This part leads heat from a slowly turning steel wheel into a water-cooled plate, in vacuum, and carries the signal's earth return. Datum: the plate's top face, z = 0, on the wheel's axis.

- Wheel underside at z = 1.5, smooth from radius 12 to 17. Beyond radius 17.05, crystal holders hang 0.9 mm lower and sweep past.
- A screwed seat clamps this part to the plate: 5.0 mm shank through the middle, 19.5 mm rim bearing from 13 mm outwards.
- Heat to carry: about 1.1 W, with only a few kelvin lost in the metal.
- Total upward push on the wheel: 5 N at most.
- No grease; bakeout 130 °C.
- Needed: 200 a year.

Heat needs a thick, short path and the wheel needs a light touch, so I split the metal into many thin springs. Beryllium copper of the high-conductivity grade, 240 W/mK, does both. It is laser cut from 0.12 mm strip, bent and silver plated for the rubbing contact.

Eighteen fingers, 3 mm wide, nearly fill the circle: about 0.55 mm is left between them at the 20.4 mm hub. Together they have 6.48 mm² of section over some 5.8 mm, or 0.27 W/K, so 1.1 W costs 4 K. The rubbing contact adds to that and must be measured.

Each finger rises to the wheel and ends in a short flat at 15.8 to 16.4 mm radius, just inside the holders' sweep. The 5.1 mm hole centres on the seat's shank. Bent slightly high and held down to this shape, the fingers press with an estimated 4 N.

The model, in CadQuery:

```python
"""Finger ring. Here z = 0 is the middle of the hub's thickness, 0.06 mm above the plate's top face."""

import math

import cadquery as cq

BASE_T = 8.5
LEAF_R = 0.5  # bend radius of the leaf springs
FINGER_T, FINGER_W, FINGER_HUB, FINGER_HOLE, FINGERS = 0.12, 3, 20.4, 5.1, 18  # lead the wheel's heat to the base
WHEEL_Z = 10
FINGER_RISE = WHEEL_Z - BASE_T - FINGER_T
FINGER_PATH = [(0, 0), (10.6, 0), (15.8, FINGER_RISE), (16.4, FINGER_RISE)]


def leaf(path, thickness, width):
    """A bent strip whose middle follows a path of (x, z)."""
    (x0, z0), (x1, z1), (x2, z2), (x3, z3) = path
    t = thickness / 2
    slope = math.atan2(z2 - z1, x2 - x1)
    shift = t * math.tan(slope / 2)  # mitre of the two skins at a bend

    top = [(x0, z0 + t), (x1 - shift, z1 + t), (x2 - shift, z2 + t), (x3, z3 + t)]
    bottom = [(x0, z0 - t), (x1 + shift, z1 - t), (x2 + shift, z2 - t), (x3, z3 - t)]
    strip = cq.Workplane("XZ").polyline(top + bottom[::-1]).close().extrude(width / 2, both=True)

    bends = [
        (top[1], LEAF_R),
        (bottom[1], LEAF_R + thickness),
        (top[2], LEAF_R + thickness),
        (bottom[2], LEAF_R),
    ]
    for (x, z), radius in bends:
        corner = cq.selectors.NearestToPointSelector((x, 0, z))
        strip = strip.edges("|Y").edges(corner).fillet(radius)
    return strip


path = FINGER_PATH
thickness = FINGER_T
width = FINGER_W
count = FINGERS
hub = FINGER_HUB
hole = FINGER_HOLE

spring = cq.Workplane("XY").circle(hub / 2).extrude(thickness / 2, both=True)
finger = leaf(path, thickness, width)
for i in range(count):
    spring = spring.union(finger.rotate((0, 0, 0), (0, 0, 1), i * 360 / count))
spring = spring.cut(cq.Workplane("XY").circle(hole / 2).extrude(thickness, both=True))

result = spring
```
